A welding turntable stands on a box frame. We need its two upright side walls, to one design: 120 a year.

Datum: the table's axis is x = 0, and the top of the base plate is height 0.

- **Above:** a deck, 600 long in x and 20 thick, underside at 420. The walls' outer faces are 620 apart, flush with its edges.
- **Inside:** a 12 mm rear wall at x -290 to -278 and two cross ribs under the deck butt against the wall.
- **Load:** 5 t of work, 200 off centre, puts 49 / 2 + 9.8 / 0.6 = 41 kN on one wall.
- **Lifting:** the machine, at most 1 t, hangs on two round bars of 40. They pass through both walls at height 325, placed evenly about x = 0. Outside, a cabinet covers x -173 to 173. Inside, a gearbox starts at x 226. The bars must miss both.

Spatter and grinding dust reach it.

The wall is a plain plate, 600 x 420 x 20, with two holes. S235 suits because everything round it is welded on. It is laser cut, welded into the frame, stress relieved and painted.

Strength does not set the thickness. Through the two holes the load gives 41,000 / ((600 - 84) x 20) = 4 N/mm². I use 20 because the deck is 20, so both come from the same plate.

The lifting holes are 42, which lets a 40 bar slide in by hand. Their place in x is tight. At 200 from the axis the bar passes 7 from the cabinet and 6 from the gearbox. Even half of 1 t on one hole gives 4900 / (40 x 20) = 6 N/mm² under the bar.

The holes lie evenly about the middle, so the same piece serves on either side.

CAD program (CadQuery, mm):

```python
"""Side wall, drawn lying flat: x = 0 is the table's axis, y the height above the base plate's top, z the thickness.

TABLE_TOP, TABLE_Z, SEAT_TOP, DECK_Z and BAR_Z count from the base plate's underside, 20 lower.
"""

import cadquery as cq

TABLE_T = 30
TABLE_TOP = 600
TABLE_Z = TABLE_TOP - TABLE_T
SPACER_T = 25
RING_H = 50
RING_STEP = 10
SEAT_TOP = TABLE_Z - SPACER_T - RING_H - RING_STEP
PLATE_T = 20
FRAME_L = 600
BAR_HOLE, BAR_PITCH, BAR_Z = 42, 400, 345  # for two lifting bars of 40, which pass beside the cabinet and reach beyond the table's rim
SEAT_T = 25
DECK_Z = SEAT_TOP - SEAT_T - PLATE_T
WALL_H = DECK_Z - PLATE_T

wall = (
    cq.Workplane("XY")
    .box(FRAME_L, WALL_H, PLATE_T, centered=(True, False, False))
    .pushPoints([(x, BAR_Z - PLATE_T) for x in (-BAR_PITCH / 2, BAR_PITCH / 2)])
    .circle(BAR_HOLE / 2)
    .cutThruAll()
)

result = wall
```
